This flat deck joins everything in a small tracked classroom robot; 3,000 are needed a year, with no money for a tool. Measured from the centreline (x) and rearward from the front wheel axis (y), it takes M3 screws at x ±17 and ±25.5, y 20.6; ±15, y 102; ±11.4, y -29.5; and for the controller at (24.13, 33.97), (-24.13, 35.24), (19.05, 86.04) and (-8.89, 86.04). Locating pegs of 3 mm enter from below at ±6, y 20.6, one on each of the two motor brackets, and at ±25, y 94.5, both on the rear bracket. A servo body of 22.8 x 12 passes through at (0, -19.5), with M2 screws 27.8 apart, and wires with a 14.6 x 4.7 plug come up near y 52. The tracks begin at x ±39. A hand presses with 50 N at y 64, between wheel axes at y 0 and 102.

A flat part with this many holes and no tool budget suits laser cutting, and acrylic sheet cuts cleanly. I make it 68 wide, which leaves 5 mm to each track, and 154 long with 4 mm corners.

The hand's load settles the thickness. The front axis takes 50 x 38 / 102 = 18.6 N. The wire slot, 26 x 12 across the plate at y 52, leaves 42 mm of width. At 2.5 mm thick the stress there is 18.6 x 52 / 43.8 = 22 MPa, against about 70 for cast acrylic. At 1.5 mm it would be 61, with nothing left for the slot's rounded ends.

The M3 holes are 3.2. The peg holes are 3.1, closer than the screw holes, so that its two pegs and not the screws set the rear bracket square. A motor bracket has a single peg, about which it can turn until its outer screw, 19.5 mm away, meets the side of its hole: 0.15 / 19.5, or 0.4 degrees either way. The servo's opening has 0.2 clearance all round and rounded corners, since a sharp one would start a crack.

CAD program (FreeCAD, mm):

```python
"""Chassis plate."""

import FreeCAD as App
import Part
from FreeCAD import Vector

wheelbase = 102
plate_width, plate_front, plate_rear, plate_thick, plate_round = 68, -34, 120, 2.5, 4
m3_clear = 3.2
pilot_d = 3
pilot_play = 0.1
cable_slot_y, cable_slot = 52, (26, 12)
bracket_screws_x = (17, 25.5)
bracket_pilot_x = 6
yoke_screw_x = 15
yoke_pilot = (25, 94.5)
line_post_x = 11.4
line_post_y = -29.5
mount_at = 20.6
pan_y = -19.5
servo_length = 22.8
servo_width = 12
servo_holes = 27.8
stack_y = 20
uno_holes = [(24.13, 13.97), (-24.13, 15.24), (19.05, 66.04), (-8.89, 66.04)]


def rounded_box(length, width, radius, y):
    """Plate-thick box centred on (0, y), with rounded upright edges."""
    box = Part.makeBox(length, width, plate_thick, Vector(-length / 2, y - width / 2, 0))
    upright = [e for e in box.Edges if e.BoundBox.ZLength > plate_thick / 2]
    return box.makeFillet(radius, upright)


def hole(x, y, radius):
    return Part.makeCylinder(radius, plate_thick, Vector(x, y, 0))


plate = rounded_box(plate_width, plate_rear - plate_front, plate_round, (plate_front + plate_rear) / 2)

# SG90 servo
cuts = [rounded_box(servo_length + 0.4, servo_width + 0.4, 0.6, pan_y)]
cuts += [hole(s * servo_holes / 2, pan_y, 1.1) for s in (1, -1)]

pairs = [(line_post_x, line_post_y), (yoke_screw_x, wheelbase), *[(x, mount_at) for x in bracket_screws_x]]
cuts += [hole(s * x, y, m3_clear / 2) for x, y in pairs for s in (1, -1)]
cuts += [hole(x, stack_y + y, m3_clear / 2) for x, y in uno_holes]
cuts += [
    hole(s * x, y, (pilot_d + pilot_play) / 2)
    for x, y in (yoke_pilot, (bracket_pilot_x, mount_at))
    for s in (1, -1)
]

slot_r = cable_slot[1] / 2
slot_x = cable_slot[0] / 2 - slot_r
low, high = cable_slot_y - slot_r, cable_slot_y + slot_r
slot = Part.Wire([
    Part.LineSegment(Vector(-slot_x, low, 0), Vector(slot_x, low, 0)).toShape(),
    Part.Arc(
        Vector(slot_x, low, 0), Vector(slot_x + slot_r, cable_slot_y, 0), Vector(slot_x, high, 0)
    ).toShape(),
    Part.LineSegment(Vector(slot_x, high, 0), Vector(-slot_x, high, 0)).toShape(),
    Part.Arc(
        Vector(-slot_x, high, 0), Vector(-slot_x - slot_r, cable_slot_y, 0), Vector(-slot_x, low, 0)
    ).toShape(),
])
cuts.append(Part.Face(slot).extrude(Vector(0, 0, plate_thick)))

result = plate.cut(cuts)
Part.show(result)
```
